Six identical posts hold the top plate of a floating robot base over its bottom plate, and I'd like you to design them. The plates' faces are 365 mm apart. Each plate is screwed to the post by two M8 countersunk screws, 32 mm apart, which reach 15 mm into it. Take the middle of the post's lower end as datum. On the four corner posts a sheet strip lies flat on the outer face, held by M4 screws 22 mm to the right of the middle, seen from outside, at heights of 24, 181 and 337 mm. A robot arm stands on the top plate; with its weight and its tipping moment, one post sees at most 1 kN of push or pull. Indoor use. We build one base a year, so six posts.

Strength doesn't size this post. 1 kN on the section through the end threads, 60 x 30 mm less two 8 mm holes, is 0.6 MPa. The screws do. Two M8 at 32 mm spacing leave 10 mm of metal to the ends of a 60 mm wide bar, and 11 mm on either side of its 30 mm thickness.

So it is 6061 flat bar, sawn a little long, milled square at both ends to 365 mm and tapped in a jig. The two milled ends are the only faces that need care, since they set the plates parallel: all six posts must be the same length within 0.1 mm.

The M8 holes are 20 mm deep. That takes the 15 mm of screw, with 5 mm left for the tap's lead. The three M4 holes are 11 mm deep in the wide face. All six posts have them, so there is one piece to make and no wrong place for it. It does have a wrong way up: seen from outside, the M4 holes must lie to the right of the middle, or they miss the strip's.

The model, in CadQuery:

```python
"""Post."""

import cadquery as cq

DECK_Z = 466
DECK_T, FLOOR_Z, FLOOR_T = 20, 56, 25
FLOOR_TOP, DECK_UNDER = FLOOR_Z + FLOOR_T, DECK_Z - DECK_T
POST, POST_SCREWS = (60, 30), 32
STRIP_SCREWS = [(22, 418), (22, 262), (22, 105), (-14, 68)]

high = DECK_UNDER - FLOOR_TOP
ends = [(-POST_SCREWS / 2, 0), (POST_SCREWS / 2, 0)]

post = (
    cq.Workplane("XY")
    .box(*POST, high, centered=(True, True, False))
    .faces(">Z").workplane()
    .pushPoints(ends)
    .hole(8, 20)
    .faces("<Z").workplane()
    .pushPoints(ends)
    .hole(8, 20)
    .copyWorkplane(cq.Workplane("XZ", origin=(0, -POST[1] / 2, 0)))
    .pushPoints([(x, z - FLOOR_TOP) for x, z in STRIP_SCREWS[:-1]])
    .hole(4, 11)
)

result = post
```
